Cover for the head of a hand-held pipette; it also guides the dose dial and the thumb button. Heights are from the body's tray floor, positions from the button's axis.

- Tray: 2.5 mm deep, radius 22.4 mm in front, elliptical to 32.4 mm behind. Two 24° undercuts in its wall, 0.4 mm deep, centred 32° either side of front, top edge at 0.95 mm. A 2.6 mm screw hole 22.8 mm behind the axis, through 2 mm of floor, for a 2.2 x 9.5 mm tapping screw from below.
- Dial: its 15.7 mm bore turns on this part; cone 39 mm across at 2 mm, 31.2 mm at 10.2 mm. Thumbs turn it from the front. Ticks, 4 mm wide, are read 13.7 mm behind the axis.
- Button: 11.1 mm stem; its head comes down to 12.6 mm.
- Pawl carrier: two side fins, 2 mm thick, 14.8 mm across, mustn't turn. A spring lifts them with 6 N to a stop at 8.5 mm; they travel 8.5 mm down.
- 15 to 40 °C, wiped with isopropanol.
- 20,000 a year.

Three moving parts have to stay in line here, so the cover is built round one central tube. I mould it in polypropylene, which stands isopropanol and lets a small snap bend.

The tube is 15.4 mm outside, which gives the dial 0.3 mm of play. Its bore is 11.5 mm at the top, for the 11.1 mm stem. Two slots in its sides key the fins, and their closed ends at 8.5 mm stop the carrier. The tube reaches 3.5 mm below the tray floor. At full press the fins' tops are level with that floor, so a tube that ended there would let them out of the slots.

The dome is cut away about 13.5 mm in front of the axis to bare the dial. Under this opening the brim remains as a strip about 2 mm wide and 1.6 mm thick. It carries two barbs that reach 0.38 mm past the tray's wall, and it bends inward as they snap in. A screw boss holds the back. A 3.8 x 5 mm window shows the ticks.

The model, in CadQuery:

```python
"""Head cover."""

import cadquery as cq
from math import radians, tan

DRAFT = 0.55  # degrees
PLAY = 0.2
GATE_FLAT = 0.5  # keeps a gate's stub off the next piece
STROKE = 8.5  # of the button
FLANGE_Z = 114
LEDGE = 5.5
RIM_R = 24
RIM_BACK = 34
RIM_WALL = 1.6
TRAY = 169
SHELF = 108
COVER_H, COVER_T, BRIM_T, DIAL_GAP_X = 11.8, 1.4, 1.6, 13.5
DOME_BASE, DOME_TOP = (21.7, 27.8), (17, 23.2)  # radius at the front, length to the back
GUIDE_D, GUIDE_DROP, HEAD_SCREW_X = 15.4, 3.5, -22.8
BARB, BARB_ARC, BARB_T, BARB_ANGLE = 0.4, 20, 0.9, 32
READ_X, READ_SIZE = -13.7, (3.8, 5)
BUTTON_STEM_D = 11.1
CAM_FLOOR = 2
CARRIER_L = 59
FIN_T = 2
PILOT_D = 1.75
PILOT_L = 8.2
BODY_Z = FLANGE_Z - LEDGE
CAM_Z = BODY_Z + SHELF
CARRIER_Z = CAM_Z + CAM_FLOOR + STROKE
COVER_Z = BODY_Z + TRAY
BUTTON_Z = CARRIER_Z + CARRIER_L


def oval(z, radius, back):
    """Round at the front, drawn out to the back."""
    return (
        cq.Workplane("XY", origin=(0, 0, z))
        .moveTo(0, -radius)
        .threePointArc((radius, 0), (0, radius))
        .ellipseArc(back, radius, 90, 270)
        .close()
    )


def loft(*sections):
    return cq.Workplane(obj=cq.Solid.makeLoft([section.val() for section in sections], True))


def turned(points, arc=360, middle=0):
    """A profile of (radius, z) turned about z."""
    solid = cq.Workplane("XZ").polyline(points).close().revolve(arc, (0, 0), (0, 1))
    return solid.rotate((0, 0, 0), (0, 0, 1), middle - arc / 2) if arc < 360 else solid


def slope(length):
    return length * tan(radians(DRAFT))


def dial_gap():
    """Where the cover is cut back to show the dial."""
    return (
        cq.Workplane("XZ")
        .polyline([(DIAL_GAP_X + 0.4, BRIM_T), (RIM_R, BRIM_T), (RIM_R, COVER_H + 1), (DIAL_GAP_X - 0.3, COVER_H + 1)])
        .close()
        .extrude(RIM_R, both=True)
    )


ceiling, bore = COVER_H - COVER_T, BUTTON_STEM_D / 2 + PLAY

# screw boss
boss = (
    cq.Workplane("XY")
    .center(HEAD_SCREW_X, 0)
    .circle(2.3)
    .extrude(ceiling, taper=-DRAFT)
    .union(cq.Workplane("XY").center(HEAD_SCREW_X - 2.5, 0).rect(5, 1).extrude(ceiling, taper=-DRAFT))
)
room = loft(
    *[
        oval(z, r - wall, back - wall)
        for z, (r, back), wall in ((0, DOME_BASE, 1.5), (BRIM_T, DOME_BASE, 1.55), (ceiling, DOME_TOP, 1))
    ]
).cut(boss)

cover = (
    loft(oval(BRIM_T, *DOME_BASE), oval(COVER_H, *DOME_TOP))
    .faces(">Z")
    .edges()
    .fillet(1.5)
    .union(oval(0, RIM_R - RIM_WALL - 0.1, RIM_BACK - RIM_WALL - 0.1).extrude(BRIM_T))
)
for side in (-1, 1):  # barbs that snap under the rim
    edge = RIM_R - RIM_WALL
    cover = cover.union(
        turned(
            [
                (edge - 1, 0),
                (edge - 0.1, 0),
                (edge + BARB - 0.02, BARB_T - 0.3),
                (edge + BARB - 0.02, BARB_T),
                (edge - 1, BARB_T),
            ],
            BARB_ARC,
            side * BARB_ANGLE,
        )
    )
cover = cover.cut(room).cut(dial_gap())

# The guide carries the dial outside and the button inside; its slots key and stop the carrier
cover = cover.union(
    turned([(0, -GUIDE_DROP), (GUIDE_D / 2 - slope(14), -GUIDE_DROP), (GUIDE_D / 2, ceiling), (0, ceiling)])
).cut(
    turned([(0, -GUIDE_DROP), (bore + slope(COVER_H + GUIDE_DROP), -GUIDE_DROP), (bore, COVER_H), (0, COVER_H)])
)
slot_top, slot_half = BUTTON_Z - COVER_Z, (FIN_T + 0.5) / 2
cover = cover.cut(
    cq.Workplane("XZ")
    .polyline(
        [
            (-slot_half, slot_top - 13),
            (slot_half, slot_top - 13),
            (slot_half - slope(13), slot_top),
            (slope(13) - slot_half, slot_top),
        ]
    )
    .close()
    .extrude(GUIDE_D / 2 + 1, both=True)
)

cover = cover.cut(
    cq.Workplane("XY", origin=(READ_X, 0, ceiling)).rect(*READ_SIZE).extrude(COVER_T).edges("|Z").fillet(1.4)
)
cover = cover.cut(cq.Workplane("XY").center(HEAD_SCREW_X, 0).circle(PILOT_D / 2).extrude(PILOT_L))
cover = cover.cut(  # flat for the gate
    cq.Workplane("XY")
    .center(RIM_WALL - RIM_BACK, 0)
    .box(2 * GATE_FLAT, RIM_R, BRIM_T, centered=(True, True, False))
)

result = cover
```
